- Drives a grinder's spindle from a 1.1 kW, 1,725 rpm motor through a ribbed belt: PJ section, ten ribs at 2.34.
- The driven pulley is 63.5 across and should turn at 940 to 1,240 rpm.
- Motor shaft: 15.875 across, 47.6 from tip (datum) to a 20 mm shoulder. Its 3/16 in key is 36.5 long, starts about 1 from the tip and stands 2.06 above the shaft.
- The belt's middle runs 0.4 inboard of the tip.
- Once on the motor, the pulley must pass through an opening 46 high.
- Torque 6.1 Nm, starts and stops all day, some dust.
- Yearly need: 150.

The speed range allows 34.6 to 45.6 across, and the opening allows 46. I take 41.1, which gives 1,117 rpm and slips through with about 2.4 to spare on each side. The belt pulls 6.1 Nm / 20.5 = 297 N, or 30 N a rib. A smaller pulley would raise that.

The belt runs at the shaft's very tip, so half the 28 wide rim overhangs. A 36 hub, 33.2 long, reaches back to the shaft's shoulder. That sets the belt's line without measuring and uses the whole 47.6 of shaft.

It is turned from free-cutting steel, with the ten grooves plunged by a form tool, and blackened. The bore is through, so the keyway can be broached. Two M8 set screws at 90 degrees go through the hub, 23 from the belt's middle: one presses on the key, the other on the shaft.

The part in CadQuery (millimetres):

```python
"""Motor pulley.

z = 0 is the belt's middle, 0.4 inboard of the shaft's tip, and z runs toward the motor.
MOTOR_X and DRIVE_X place the motor's face and the belt's middle in the whole grinder, where x runs away from the motor.
"""

from math import radians, tan
import cadquery as cq

KEY_W = 4.76
KEY_SUNK = 2.7
KEY_ROOM = 0.2
EDGE = 0.5
PLAY = 0.04
SHAFT_D = 15.875
SHAFT_L = 52.4
SHAFT_SEAT = 47.6
MOTOR_X = -64
MOTOR_PULLEY_D = 41.1
MOTOR_HUB_D = 36
DRIVE_X = -12
PULLEY_W = 28
PULLEY_SCREW_AT = 23
RIBS, RIB_PITCH, RIB_ANGLE, RIB_DEPTH, RIB_ROOT = 10, 2.34, 40, 2, 0.4
MOTOR_HUB_L = DRIVE_X - PULLEY_W / 2 - (MOTOR_X + SHAFT_L - SHAFT_SEAT)  # up to the shaft's shoulder
MOTOR_PULLEY = (MOTOR_PULLEY_D, MOTOR_HUB_D, MOTOR_HUB_L, SHAFT_D, (0, 90))  # the last: the angles of its set screws


def rib_grooves(d):
    """A pulley's grooves, turned about its axis."""
    root = RIB_ROOT / 2
    mouth = root + RIB_DEPTH * tan(radians(RIB_ANGLE / 2))
    grooves = cq.Workplane("XZ")
    for i in range(RIBS):
        z = (i - (RIBS - 1) / 2) * RIB_PITCH
        grooves = grooves.polyline([
            (d / 2 - RIB_DEPTH, z - root),
            (d / 2, z - mouth),
            (d / 2, z + mouth),
            (d / 2 - RIB_DEPTH, z + root),
        ]).close()
    return grooves.revolve(360, (0, 0, 0), (0, 1, 0))


def key_top(shaft):
    return shaft / 2 - KEY_SUNK + KEY_W


def make_pulley(d, hub, hub_length, shaft, screws):
    start, end = -PULLEY_W / 2, PULLEY_W / 2 + hub_length
    pulley = (
        cq.Workplane("XY", origin=(0, 0, start))
        .circle(d / 2).extrude(PULLEY_W)
        .edges("%CIRCLE").chamfer(EDGE)
        .faces(">Z").workplane().circle(hub / 2).extrude(hub_length)
        .faces(">Z").edges().chamfer(EDGE)
        .cut(rib_grooves(d))
        .faces(">Z").workplane().hole(shaft)
    )
    keyway = cq.Workplane("XY").box(key_top(shaft) + KEY_ROOM, KEY_W + PLAY, 2 * end, centered=(False, True, True))
    pulley = pulley.cut(keyway)
    screw = cq.Workplane("YZ", origin=(0, 0, PULLEY_SCREW_AT)).circle(8 / 2).extrude(hub)
    for a in screws:
        pulley = pulley.cut(screw.rotate((0, 0, 0), (0, 0, 1), a))
    return pulley


result = make_pulley(*MOTOR_PULLEY)
```
